We need 800 of these a year, two for each bead mill. The part keeps a clamp's turning nut inside the clamp's leg while the nut pushes outward.

Datum is the nut's axis and the leg's outer face. The leg is 11 mm thick and 38 mm high, with a round nose of 19 mm radius (squared at the top on the right clamp) and a 24 mm bore for the nut. An acetal washer, 19 mm inside and 23.6 mm outside, lies flush with the face and passes the thrust to your part. The nut's 18 mm journal turns through the middle. A handwheel 45 mm across turns 4.5 mm outside the face. An upright lock bore, up to 8 mm wide, enters the leg from the top, 9 mm to one side of the axis.

The thrust reaches 1,860 N: 1,750 N from a strong hand on the wheel, and 109 N from the shaken jar. Users wipe the clamp with detergent or 70% ethanol.

A flat ring does this job, laser cut from 2 mm spring-hard 301 stainless steel. The 18.4 mm bore clears the journal and still backs the whole washer. The outside follows the leg's 38 mm nose.

Three M3 screws sit on a 16 mm radius, in the land between the 24 mm bore and the leg's edge. One is at the top and the others are 120 degrees away, so all three miss the lock bore on whichever side it lies.

The washer pushes at a mean radius of 10.65 mm and the screws hold at 16, which tries to dish the ring. The moment in a section is 1,860 × 5.35 / 2π = 1,580 N mm. Through a screw hole the modulus is 6.4 × 2² / 6 = 4.3 mm³, so the stress is about 370 MPa, before any bending between the screws. Annealed stainless steel would yield.

Thickness is limited too. With 1.65 mm screw heads, 2 mm leaves 0.85 mm to the handwheel, and a 3 mm ring would make the heads rub.

The part in build123d (millimetres):

```python
"""Thrust ring."""

from math import cos, radians, sin
from build123d import *

CLEAR = {3: 3.4, 4: 4.5, 5: 5.5, 6: 6.6, 8: 9}  # screw holes
YOKE_H = 38
JOURNAL_D = 18
RING_T = 2
RING_SCREW_R = 16
RING_SCREWS = [(RING_SCREW_R * cos(radians(a)), RING_SCREW_R * sin(radians(a))) for a in (90, 210, 330)]

with BuildPart() as part:
    with BuildSketch():
        Circle(YOKE_H / 2)
        Circle((JOURNAL_D + 0.4) / 2, mode=Mode.SUBTRACT)
        with Locations(RING_SCREWS):
            Circle(CLEAR[3] / 2, mode=Mode.SUBTRACT)
    extrude(amount=RING_T)

result = part.part
```
